The isolator's lever sits on the door and its shaft in the cabinet. The hub must couple them whenever the door shuts, and carry 25 N m through 90° clockwise, OFF to ON. Heights run outward from the door's face, on the shaft's axis.

- Escutcheon: front at 18, bore 45, widened to 62 below 8.9. Seal: O-ring 41 × 2.4, IP42.
- Shaft: 12 square, tip 6 across at 25. Cross pin 6 × 32 at 8, level at OFF.
- Lever: seats at 33; two M5 screws, 50 apart and level at OFF, enter 9.
- Stop pin: 6 × 14, from 12 to 26, at radius 29, up and right at OFF. Cover its track, which reaches radius 32.2.
- Padlock slide: 3 mm plate from 0.3 up. Drawn at OFF, its 8.6 slot above the axis, open to radius 23, must hold the hub.

120 a year, one a panel; indoors.

Nearly every face is round about one axis, so I turn the hub from 6061-T6, mill the slot and dog, and powder coat the head's top and side black. The tapped holes, the head's underside and all below it are masked: 0.06 mm of powder on each wall would narrow the circlip's 1.85 mm groove to 1.73 mm, and the circlip is 1.75 mm thick.

The shaft must find the hub as the door swings shut. A funnel 24 mm wide catches the 6 mm tip up to 9 mm off centre, before the cross pin arrives. The pin's slot is 37 × 7 mm, with 0.5 mm on each side. Each end of the pin pushes with 25,000 / (2 × 12.5) = 1,000 N. That is a line contact which I expect to bed in, so it needs testing.

The slot ends 2 mm short of the O-ring groove's root. The groove squeezes the ring by 0.4 mm, and a circlip below it holds the hub. The bore is blind, so no water passes the middle.

The 68 mm head covers the stop pin's track. An 8 mm dog reaches back into the padlock slide. At 18 mm from the axis it takes 25,000 / 18 = 1,390 N, or 17 MPa over its 83 mm² root.

CAD program (build123d, mm):

```python
"""Handle hub."""

import math
from build123d import *

SWITCH_THROW = 90
ESCUTCHEON_T = 18
HUB_D = 68
HUB_TOP = 33
LEVER_SCREWS = 50
SPIGOT_D = 45
STOP_R = 29
STOP_PIN = 6
CIRCLIP_Z = 7
HUB_RING_Z = 13
SHAFT_TIP = 25
CROSS_PIN_D = 6
CROSS_PIN_L = 32
CROSS_PIN_Z = 8
HUB_FUNNEL = 3
HUB_END, HUB_SHOULDER, HUB_BORE, HUB_FLOOR, HUB_TAP, STOP_DEPTH = 3.7, ESCUTCHEON_T + 0.1, 18, SHAFT_TIP + 3, 10.5, 9
HUB_SLOT, HUB_SLOT_FLOOR, HUB_LEAD = (CROSS_PIN_L + 5, CROSS_PIN_D + 1), CROSS_PIN_Z + 5, 1
HUB_GROOVES = {"circlip": (42.5, 1.85, CIRCLIP_Z + 1.75 / 2), "O-ring": (41, 3.2, HUB_RING_Z)}  # root, width, middle
DOG_W = 8
DOG_END = 0.5
UP = (Align.CENTER, Align.CENTER, Align.MIN)
CUT = Mode.SUBTRACT


def block(xs, ys, zs, mode=Mode.ADD, at=((0, 0),)):
    """A box between two x, two y and two z, at each place."""
    with Locations(*[(x + min(xs), y + min(ys), min(zs)) for x, y in at]):
        Box(abs(xs[1] - xs[0]), abs(ys[1] - ys[0]), abs(zs[1] - zs[0]), align=Align.MIN, mode=mode)


def about(size, middle=0):
    return middle - size / 2, middle + size / 2


def boss(d, zs, at=((0, 0),), mode=Mode.ADD):
    with Locations(*[(x, y, min(zs)) for x, y in at]):
        Cylinder(d / 2, abs(zs[1] - zs[0]), align=UP, mode=mode)


def drill(d, zs, at=((0, 0),)):
    boss(d, zs, at, CUT)


def groove(root, zs, outside):
    revolve(profile(Plane.XZ, [(root / 2, zs[0]), (outside / 2, zs[0]), (outside / 2, zs[1]), (root / 2, zs[1])]), mode=CUT)


def profile(plane, points, r=0):
    """A closed outline on a plane, its corners rounded by r."""
    area = sum(a[0] * b[1] - b[0] * a[1] for a, b in zip(points, points[1:] + points[:1]))
    with BuildSketch(plane) as outline:
        Polygon(*(points if area > 0 else points[::-1]), align=None)
        if r:
            fillet(outline.vertices(), r)
    return outline.sketch


STOP_SPOT = (STOP_R * math.cos(math.radians(SWITCH_THROW / 2)), STOP_R * math.sin(math.radians(SWITCH_THROW / 2)))

funnel = HUB_END + HUB_FUNNEL - DOG_END
with BuildPart() as dog:  # for the padlock slide
    boss(SPIGOT_D - 0.3, (DOG_END, HUB_END))
    chamfer(dog.edges().sort_by(Axis.Z)[0], 0.5)
    block(about(DOG_W), (HUB_BORE / 2, SPIGOT_D), (DOG_END, HUB_END), Mode.INTERSECT)
with BuildPart() as p:
    boss(HUB_D, (HUB_SHOULDER, HUB_TOP))
    fillet(p.edges().sort_by(Axis.Z)[-1], 4)
    boss(SPIGOT_D - 0.3, (HUB_END, HUB_SHOULDER))
    for root, width, z in HUB_GROOVES.values():
        groove(root, about(width, z), SPIGOT_D)
    drill(HUB_BORE, (0, HUB_FLOOR))
    with BuildSketch():  # takes the shaft's cross pin as the door shuts
        SlotOverall(*HUB_SLOT)
    extrude(amount=HUB_SLOT_FLOOR, mode=CUT)
    chamfer(p.faces().sort_by(Axis.Z)[0].inner_wires()[0].edges(), HUB_LEAD)
    add(dog)
    with Locations((0, 0, DOG_END)):
        Cone(HUB_BORE / 2 + funnel, HUB_BORE / 2, funnel, align=UP, mode=CUT)
    drill(STOP_PIN, (HUB_SHOULDER, HUB_SHOULDER + STOP_DEPTH), [STOP_SPOT])
    drill(5, (HUB_TOP - HUB_TAP, HUB_TOP), [(x, 0) for x in about(LEVER_SCREWS)])  # tapped M5

result = p.part
```
